This is the left side of a soldering machine's cabinet. Measure from the top of the base and from the inside of the cabinet's front panel. Two M4 screws come up through the base 16.5 and 71.5 mm back, and a rear cover 220 mm back takes M4 screws 185 and 251 mm up, all 10.5 mm in from the wall's outer face. The roof's underside is 266.5 mm up, and roof, front panel and an inner floor 170 mm up are welded on. Solder reels up to 86 across, on an axis 191.5 mm back and 45 up, are changed from outside by hand. A 0.22 kg air regulator hangs outside on two M4 screws, 20 apart about the same distance back and 195 up; its 6 mm tube enters 116.5 mm back at that height. 300 a year.

Folded sheet gives the wall its own screw flanges, so it is laser-cut from 1.5 mm DC01, bent, welded into the cabinet and powder coated. A 20 mm lip at the foot and another at the back are pierced for pressed-in M4 nuts, because 1.5 mm of steel holds barely two threads.

The lower rear corner is cut away from 91.5 mm back and up to 103 mm. The largest reel reaches 88 mm up, so it passes with 15 to spare, and a hand can also thread the wire. The corners there have a 15 mm radius. The foot lip stops before this opening, and the back lip starts above it at 170 mm.

The regulator has two 4.5 mm holes, and a 12 mm hole takes a grommet for the air tube. Edges that a hand meets are broken before coating.

The part in CadQuery (millimetres):

```python
"""Left wall: x = 0 on its outer face, z = 0 on top of the base, y = 0 is 13.5 in front of the front panel's inside.

The heights among the constants count from the bench, DECK below the top of the base.
"""

import math

import cadquery as cq

BASE_D = 470
BASE_T = 12
FOOT_H = 15
DECK = FOOT_H + BASE_T
SHEET, BEND_R, LIP = 1.5, 1.5, 20
ROOF_Z = 295
HOOD_Y = 12
HOOD_Z = 197
BACK_Y = BASE_D / 2 - SHEET
NUT_INSET = 10.5
LEFT_FEET = (30, 85)
REEL_BAY, REEL_BAY_R = (105, 130), 15  # the left wall is open here: the reel goes on and the wire is threaded from outside
LEFT_BACK = (212, 278)
AIR_HOLE = (130, 222)
SMALL_GROMMET = 12
REGULATOR_AT = (205, AIR_HOLE[1])
REGULATOR_HOLES = (-10, 10)
CLEAR = {3: 3.4, 4: 4.5, 5: 5.5, 6: 6.6, 8: 8.4}
CLINCH = {3: (4.2, 6.3, 1.5), 4: (5.4, 7.9, 2)}
DOWN = (0, 0, -1)
FRONT = (0, -1, 0)
BACK = (0, 1, 0)


def flange(start, onward, across, width, length, t=SHEET, r=BEND_R):
    """A square bend and its leg, from an edge of the sheet's outer face; length is over the outside."""
    s = math.sqrt(0.5)
    return (
        cq.Workplane(cq.Plane(origin=start, xDir=onward, normal=across))
        .moveTo(0, 0)
        .threePointArc(((r + t) * s, (r + t) * (1 - s)), (r + t, r + t))
        .lineTo(r + t, length)
        .lineTo(r, length)
        .lineTo(r, r + t)
        .threePointArc((r * s, r + t - r * s), (0, t))
        .close()
        .extrude(width)
    )


FOLD = SHEET + BEND_R
CABINET_H = ROOF_Z - DECK

top, back = CABINET_H - SHEET, BACK_Y - FOLD
toe = HOOD_Y + SHEET
heel, bay_top = REEL_BAY[0], REEL_BAY[1] - DECK
back_from = HOOD_Z - DECK

# A side wall with its outer face at x = 0 and an opening at the back
part = (
    cq.Workplane("YZ")
    .polyline([(toe, FOLD), (heel, FOLD), (heel, bay_top), (back, bay_top), (back, top), (toe, top)])
    .close()
    .extrude(SHEET)
    .edges("|X and >Z and <Y")
    .fillet(BEND_R)
    .edges("|X")
    .edges(cq.selectors.BoxSelector((-1, heel - 1, bay_top - 1), (SHEET + 1, back + 1, bay_top + 1)))
    .fillet(REEL_BAY_R)
)

# a foot lip and a back lip, both pierced for clinch nuts
part = part.union(flange((0, heel - 2, FOLD), DOWN, FRONT, heel - 2 - toe, LIP))
part = part.union(flange((0, back, top), BACK, DOWN, top - back_from, LIP))
part = part.cut(
    cq.Workplane("XY")
    .pushPoints([(NUT_INSET, y) for y in LEFT_FEET])
    .circle(CLINCH[4][0] / 2)
    .extrude(SHEET)
)
part = part.cut(
    cq.Workplane("XZ", origin=(0, BACK_Y, 0))
    .pushPoints([(NUT_INSET, z - DECK) for z in LEFT_BACK])
    .circle(CLINCH[4][0] / 2)
    .extrude(SHEET)
)

part = part.cut(
    cq.Workplane("YZ")
    .center(AIR_HOLE[0], AIR_HOLE[1] - DECK)
    .circle(SMALL_GROMMET / 2)
    .extrude(SHEET)
)
part = part.cut(
    cq.Workplane("YZ")
    .pushPoints([(REGULATOR_AT[0] + y, REGULATOR_AT[1] - DECK) for y in REGULATOR_HOLES])
    .circle(CLEAR[4] / 2)
    .extrude(SHEET)
)

result = part
```
